A wafer cassette settles on a load port's fixed pins. This part hangs under its floor and centres one pin; the same part serves at the front left and at the rear. The datum is the floor's underside, midway between two mounting holes. "Outward" is away from the wafers' axis.

- The floor is 4 mm thick. Its holes, countersunk for M3 x 10 screws, are 15 mm outward and 10 mm to the right, and 15 mm inward and 10 mm to the left, seen from above and facing outward.
- The pin is round-ended, 12 mm across. Its top is 6.5 mm below the floor when seated, and its centre 20.1 mm outward at the front or 12 mm at the rear.
- The pin suits a radial 90° groove with its apex 5 mm below the floor.
- A cassette set down 3 mm off must slide home, without grease.
- The rear pin carries most: 97 N x 80/200 = 39 N.
- A bench may lie 17.5 mm below the floor.
- Yearly need: 3,000, for cleanroom use.

The groove has to catch a pin that is 3 mm off and let it slide home dry. I mill the block from 6061-T6 bar, with both flanks cut in one set-up so that they stay true to each other. Hard anodising resists wear from the pins, and PTFE over it replaces grease.

The block is 16.5 mm high, which leaves 1 mm above a bench. At that depth the groove's mouth is 2 x (16.5 - 5) = 23 mm wide, so a 12 mm pin may be 5.5 mm off and still enter whole. A 6 mm wide relief at the top of the groove clears the pin's tip by 0.5 mm, so the pin bears on the flanks only. Each flank takes 39/(2 x cos 45°) = 28 N.

The length is 50 mm. The front pin's centre, 20.1 mm out and 3 mm off, is then still 1.9 mm inside the end. The block is the same when turned end for end, so it cannot be fitted the wrong way round.

Two M3 holes, 7 mm deep, take the 6 mm of screw that passes the floor.

The model, in build123d:

```python
"""V-block. Hangs under z = 0, the groove along x."""

from build123d import *

FLOOR_Z = 17.5
PORT_Z = -2  # the pins' feet; like FLOOR_Z, a height above the bench
APEX_Z, RELIEF_Z, RELIEF_W = PORT_Z + 14.5, PORT_Z + 13.5, 6
V_L, V_W, V_H, V_CORNER = 50, 40, 16.5, 1.5
V_SCREWS, V_TAP = [(15, -10), (-15, 10)], 7

apex = APEX_Z - FLOOR_Z
flank = [(apex + V_H, -V_H), (RELIEF_W / 2, apex - RELIEF_W / 2), (RELIEF_W / 2, RELIEF_Z - FLOOR_Z)]
with BuildPart() as block:
    with BuildSketch():
        RectangleRounded(V_L, V_W, V_CORNER)
    extrude(amount=-V_H)
    with BuildSketch(Plane.YZ):
        Polygon(*flank, *((-y, z) for y, z in flank[::-1]), align=None)
    extrude(amount=V_L / 2, both=True, mode=Mode.SUBTRACT)
    with Locations(V_SCREWS):
        Hole(3 / 2, V_TAP)

result = block.part
```
